Sawdust falls through the table of a scroll saw into its hollow iron base. We need a piece in there that leads it to the vacuum outlet and keeps it off a belt drive that starts 65 mm behind the blade. Measure from the blade line, and up from the top of the base's 0.6 mm steel bottom plate, which is the only thing to fix to and comes off downwards. The plate's front edge is 28 mm ahead of the blade. The front wall is 32 mm ahead of the blade. The outlet is a 25 mm hole in it, 37.5 mm up and 29 mm to one side. The side walls are 45 mm from the middle at 23 mm up and close in to 42.6 mm at 31 mm up and 39 mm at 64 mm up; they are rough castings. A rocking arm above dips to 68 mm. The load is only dust and suction. 20,000 a year.

Dust has to slide forwards to a hole in the front wall, so the piece is a ramp. It rises at about 39° from 22.5 mm above the plate at the front to 63.5 mm at 19 mm behind the blade, which stays under the arm and ahead of the belt. Its sides follow the leaning walls with a little over 1 mm of gap, since rough iron can't be fitted closely. Over the front 10 mm of the ramp the walls curve outwards, and the gap opens to over 3 mm. Some dust will pass there.

ABS, injection moulded, is enough for this load. The mould parts down the middle and needs no slides. The ramp is 2.6 mm thick at the middle and drafts to about 1.8 mm at the edges. A leg under the front end turns back into a foot on the plate. Draft lifts the foot's ends 0.4 mm, so it bears along its middle and can rock by 0.55° to either side. That moves the ramp's top 0.6 mm, which its gap allows. A 6 mm wide rib on the foot takes two 2.9 mm tapping screws from below, in drilled 2.3 mm pilot holes, so chute and plate go in as one unit.

CAD program (CadQuery, mm):

```python
"""Dust chute. The blade line is x = y = 0, with x to the rear; the bottom plate's top is at z = PAN_Z, not at 0."""

import math
import cadquery as cq

PAN_Z = 6.5
CHUTE_SCREWS = [(-20, 0), (-12, 0)]


def drafted(points, depth, draft):
    """A prism from y = 0 to y = -depth through clockwise (x, z) points; it narrows on the way."""
    inset = depth * math.tan(math.radians(draft))
    y_axis = cq.Vector(0, 1, 0)
    start = [cq.Vector(x, 0, z) for x, z in points]
    following = start[1:] + start[:1]
    inward = [y_axis.cross((b - a).normalized()) for a, b in zip(start, following)]
    end = []
    for i, p in enumerate(start):
        n0, n1 = inward[i - 1], inward[i]
        end.append(p + (n0 + n1) * (inset / (1 + n0.dot(n1))) - y_axis * depth)
    sides = [[a, b, d, c] for a, b, c, d in zip(start, following, end, end[1:] + end[:1])]
    faces = [
        cq.Face.makeFromWires(cq.Wire.makePolygon(corners, close=True))
        for corners in [start, end, *sides]
    ]
    return cq.Workplane(obj=cq.Solid.makeSolid(cq.Shell.makeShell(faces)))


def chute_blank():
    """A ramp from wall to wall under the blade: it keeps dust off the drive and leads it to the port."""
    ramp = drafted(
        [
            (-31, 29),
            (19, 70),
            (20.6, 68),
            (-24.4, 31.1),
            (-24.4, PAN_Z + 2.6),
            (-8.5, PAN_Z + 2.6),
            (-8.5, PAN_Z),
            (-27, PAN_Z),
            (-27, 26.4),
            (-31, 26.4),
        ],
        42,
        0.55,
    )
    rib = (
        cq.Workplane("XZ")
        .moveTo((-25 - 8.7) / 2, PAN_Z + 5)
        .rect(25 - 8.7, 8)
        .extrude(3, taper=1)
    )
    envelope = (
        cq.Workplane("YZ", origin=(-40, 0, 0))
        .polyline([(-42, 0), (42, 0), (42, 30), (38, 71), (-38, 71), (-42, 30)])
        .close()
        .extrude(70)
    )
    return ramp.union(rib).mirror("XZ", union=True).intersect(envelope)


def make_dust_chute():
    holes = (
        cq.Workplane("XY", origin=(0, 0, PAN_Z - 0.5))
        .pushPoints(CHUTE_SCREWS)
        .circle(2.3 / 2)
        .extrude(0.5 + 9.6)
    )
    return chute_blank().cut(holes)


result = make_dust_chute()
```
